Instruments are sterilised inside this horizontal vessel body at 134 °C, and it must bear 3 bar and full vacuum, hold at least 18 litres and let all condensate run out. Measured back from its front end, a sealing rim of 247 mm bore butts on at 0 and a dished end of the same bore at 394 mm; a header plate grips the outside from 0 to 20 mm and a cradle from 379 to 381 mm, both cut to suit it, with a heating band laced round it from 44 to 334 mm. A drain boss of 22 mm diameter enters at the lowest point, 356 mm back, a wire rack with 4 kg of load slides in the bore, and the inside meets steam, water and 70% ethanol; the shop builds 3,000 a year.

A round shell carries pressure as plain tension: 0.3 × 123.5 / 2 = 19 MPa in a 2 mm wall. Under vacuum it would buckle at about 2.6 × 190,000 × (2/249)^2.5 / 1.58 = 1.8 MPa, against 0.1 MPa applied. Neither load needs the full 2 mm, but sheet of that thickness holds its shape better while rim, end and boss are welded on.

The material is 304, which bears steam and ethanol; it is passivated after welding. The blank is laser-cut with its drain hole, rolled, and closed by one straight seam. The seam lies along the top, opposite the drain, so the hole stays clear of it and condensate does not collect on it.

The bore of 247 mm matches both neighbours, so no step holds water. Over 394 mm it encloses 18.9 litres. The drain hole is 22.2 mm, which gives the boss 0.1 mm all round for welding.

CAD program (FreeCAD, mm):

```python
"""Chamber shell, drawn standing on its front end.

Z runs back from that end, and +Y (here AFT) points down in use, to the drain.
SHELL_Y and DRAIN_Y are measured back from a plane 6 mm in front of the shell.
"""

import FreeCAD as App
import Part
from FreeCAD import Vector

BORE_R, SHELL_T, SHELL_Y = 123.5, 2, (6, 400)
SHELL_R = BORE_R + SHELL_T
SOCKET_D = 22
DRAIN_Y = 362
AFT = Vector(0, 1, 0)

length = SHELL_Y[1] - SHELL_Y[0]
shell = Part.makeCylinder(SHELL_R, length).cut(Part.makeCylinder(BORE_R, length))

drain = Part.makeCylinder(
    (SOCKET_D + 0.2) / 2, 10, Vector(0, BORE_R - 5, DRAIN_Y - SHELL_Y[0]), AFT
)
shell = shell.cut(drain)

result = shell
Part.show(result)
```
